Our centrifuge's lid is held shut by two hooks on a cross shaft. One design should serve both ends: 6,000 a year.

Datum: shaft axis with the lock shut; y towards the lid, z up, mm.
- Shaft: Ø8 with two upright flats 6 apart.
- Lid: a slot 5 wide, open up to z 41. Behind it the hook bears on a plate whose top is at z 32.2, from y −1.4 to 14.6. The lid's front is at y −6.
- The lid pulls up with 31 N per hook. This must not turn the hook open. A lid that comes down on a shut hook should push it aside.
- Frame: a sheet from y −9.5 to −7.5, with a window from z 30 to 42.4.
- Opening: 22°, top away from the lid. A cam with its axis at y 20, z −26 lifts the hook from below.
- On the left hook, a spring pulls down near y 30 to shut it, and an emergency cord pulls down near y −16 to open it. A switch at y 14 senses the shut hook at z −15.

The pull of the lid should pass close to the shaft, so that it has hardly any lever to open the hook. The stem therefore stands in front of the frame, and the nose reaches back over the shaft to y = 6. It overlaps the lid's plate by about 7 mm. The last 3 mm of its underside rise by 0.8 mm, which keeps the contact within 3 mm of the shaft's line.

The nose's back slopes down to its tip, so a falling lid pushes it aside. Opened by 22°, the tip moves about 13 mm forward and is clear of the lid.

Stress is low: at the nose's root, 7.5 mm high and 3 mm thick, 31 × 14 / 28 = 15 MPa. Wear from cam and lid decides the material, so I use 420 stainless, laser cut flat and hardened to 42 HRC.

The tail's straight lower edge, 15 mm below the shaft, serves cam and switch. Two 3 mm holes take spring and cord. Being flat, the same piece fits either end.

The model, in OpenSCAD:

```openscad
// Hook. The lid pulls in line with the shaft, so it can't turn the hook open; coming down, it pushes the nose's ramp aside.
// Drawn flat about the shaft's axis: x and y here are the brief's y and z, and z runs along the shaft.

$fn = 96;

LINER_T = 1.2;
LINER_Z = 211;
STRIKER = [20, 16, 2];
LOCK_Z = 182;
HOOK_T = 3;
LOCK_SHAFT_D = 8;
LOCK_SHAFT_AF = 6;
NOSE_H = 7.5;
NOSE = LINER_Z + LINER_T + STRIKER[2] - LOCK_Z;
TAIL = 15;
TAIL_L = 35;
SPRING_EYE = [30, -11.5];
CORD_EYE = [-16, 2];

function unit(v) = v / norm(v);

// The arc of radius r that rounds corner p between its neighbours a and b.
function corner(a, p, b, r) =
    r == 0 ? [p] :
    let (
        u = unit(a - p),
        v = unit(b - p),
        half = acos(u * v) / 2,
        centre = p + unit(u + v) * r / sin(half),
        start = p + u * r / tan(half) - centre,
        from = atan2(start[1], start[0]),
        turn = sign(cross(p - a, b - p)) * (180 - 2 * half),
        steps = ceil($fn * abs(turn) / 360)
    )
    [for (i = [0 : steps])
        centre + r * [cos(from + turn * i / steps), sin(from + turn * i / steps)]];

// A closed polygon; radii: one for each corner, 0 keeps it sharp.
module outline(points, radii) {
    n = len(points);
    polygon([
        for (k = [0 : n - 1])
            each corner(points[(k + n - 1) % n], points[k], points[(k + 1) % n], radii[k])
    ]);
}

module double_d(play) {
    intersection() {
        circle(LOCK_SHAFT_D / 2 + play);
        square([LOCK_SHAFT_AF + 2 * play, 2 * LOCK_SHAFT_D], center = true);
    }
}

module hook() {
    linear_extrude(HOOK_T, center = true)
        difference() {
            outline(
                [[-6, -TAIL], [TAIL_L, -TAIL], [TAIL_L, -7], [6, 9], [-11, 14], [-11, NOSE],
                 [3, NOSE], [6, NOSE + 0.8], [-2.5, NOSE + NOSE_H], [-22, NOSE + NOSE_H], [-22, 0]],
                [6, 2, 2, 6, 3, 1.5, 0, 0.5, 2, 8, 6]);
            double_d(0.05);
            for (eye = [SPRING_EYE, CORD_EYE])
                translate(eye) circle(1.5);
        }
}

hook();
```
